At the motor end of each large ball screw, two angular contact bearings take the thrust. The cap keeps their outer rings in the housing.

Everything is centred on the screw. The bearings measure 15 x 32 x 9 mm and stand 0.15 mm proud of the housing's face. That face is 66 mm wide, and reaches 33 mm below the centre and 25 mm above. It has M4 threads at ±16 mm both ways. A locknut turns with the shaft: its neck is 20 mm across, and its 25 mm head starts 7 mm from the bearing's face. The cap may touch neither the nut nor the inner ring.

Thrust peaks at 2160 N toward the cap. The surroundings are dry, with a little grease. Two per machine make 60 a year.

The cap must press on a narrow ring and clear everything that turns. A 26 mm bore leaves a 3 mm land on the 32 mm outer ring, and 3 mm of air round the locknut's neck.

At 6 mm thick it ends 1 mm before the nut's head. The bearings stand 0.15 mm proud, so the cap meets the ring before the housing and really clamps it. For the same reason its face stays flat, without a spigot.

Four M4 screws share the peak thrust at 540 N each, about a tenth of what a class 8.8 screw bears. A 48 mm square with 5 mm corner radii puts metal round all four and stays inside the housing's face.

6061-T6 plate, milled in two set-ups and anodised black, is quick to make in this number.

The model, in build123d:

```python
"""Bearing cap."""

from itertools import product as combinations
from types import SimpleNamespace as Sizes
from build123d import *

CLEARANCE = {3: 3.4, 4: 4.5, 5: 5.5, 6: 6.6, 8: 9, 10: 11, 12: 13.5}
COUNTERBORE = {3: 6.5, 4: 8, 5: 10, 6: 11, 8: 15, 10: 18, 12: 20}
LARGE = Sizes(  # HGR20 rails, HGH20CA blocks, 2010 ball screw, 400 W servo of 60 square
    name="", rail_w=20, rail_h=17.5, rail_pitch=60, rail_screw=5, rail_sunk=8.5, rail_screw_l=20, groove=2,
    block_w=44, block_l=77.5, block_h=30, block_lift=4.6, block_holes=(18, 16), block_screw=5, block_tap=6, block_at=50,
    deck=60, screw_h=33, screw_d=20, lead=10, buffer=10, buffer_d=34,
    nut_d=36, nut_l=57, nut_at=-28, flange=(58, 44, 10), nut_circle=47, nut_screw=6,
    bolt=6, top=58, housing=(40, 66), housing_holes=(10, 26),
    fixed=(40, 66), fixed_holes=((10, 30), 25), bearing=(15, 32, 9), shoulder=26, cap=(48, 6), cap_hole=16, cap_screw=4,
    locknut=(25, 16), end=(20, 86), end_hole=33, tail_bearing=(15, 32, 9), tail_clip=(14.3, 21),
    gap=73, shaft_end=12, coupling=(34, 40), pinch=(4, 12), bracket=(16, 86), bracket_hole=35,
    motor=(60, 115), pilot=50, motor_circle=70, motor_screw=5, motor_shaft=(14, 30), bolt_l=65, dowel=(5, 12), dowel_at=17)
UP, DOWN = Rot(0, 0, 0), Rot(180, 0, 0)


def both(size, about=0):
    return (about - size, about + size)


def spots(x, y, z, way=UP):
    """Places at every combination of x, y and z (numbers or lists), with their z axis along way."""
    return [Pos(*point) * way for point in combinations(*(v if hasattr(v, "__iter__") else [v] for v in (x, y, z)))]


def lifted(places, height):
    return [place * Pos(0, 0, height) for place in places]


def cap_screws(kit):
    return spots(both(kit.cap_hole), both(kit.cap_hole), 0)


def outline(points, corners=(), radius=0):
    """A polygon, with the corners of these numbers rounded."""
    with BuildSketch() as shape:
        Polygon(*points, align=None)
        for k in corners:
            fillet(shape.vertices().sort_by_distance(Vector(points[k]))[0], radius)
    return shape.sketch


def corners(x, y):
    return [(x[0], y[0]), (x[1], y[0]), (x[1], y[1]), (x[0], y[1])]


def barrel(diameter, z, places=(UP,), mode=Mode.ADD):
    """Cylinders between limits along the z of each place."""
    with Locations(*lifted(places, min(z))):
        Cylinder(diameter / 2, max(z) - min(z), align=(Align.CENTER, Align.CENTER, Align.MIN), mode=mode)


def drill(diameter, places, depth):
    barrel(diameter, (-depth, 0), places, Mode.SUBTRACT)


def clear(size, places, depth, sunk=0):
    drill(CLEARANCE[size], places, depth)
    if sunk:
        drill(COUNTERBORE[size], places, sunk)


def behind(places):
    return [place * DOWN for place in places]


kit = LARGE

with BuildPart() as cap:
    extrude(outline(corners(both(kit.cap[0] / 2), both(kit.cap[0] / 2)), range(4), 5), amount=kit.cap[1])
    drill(kit.shoulder, [DOWN], kit.cap[1])
    clear(kit.cap_screw, behind(cap_screws(kit)), kit.cap[1])

result = cap.part
```
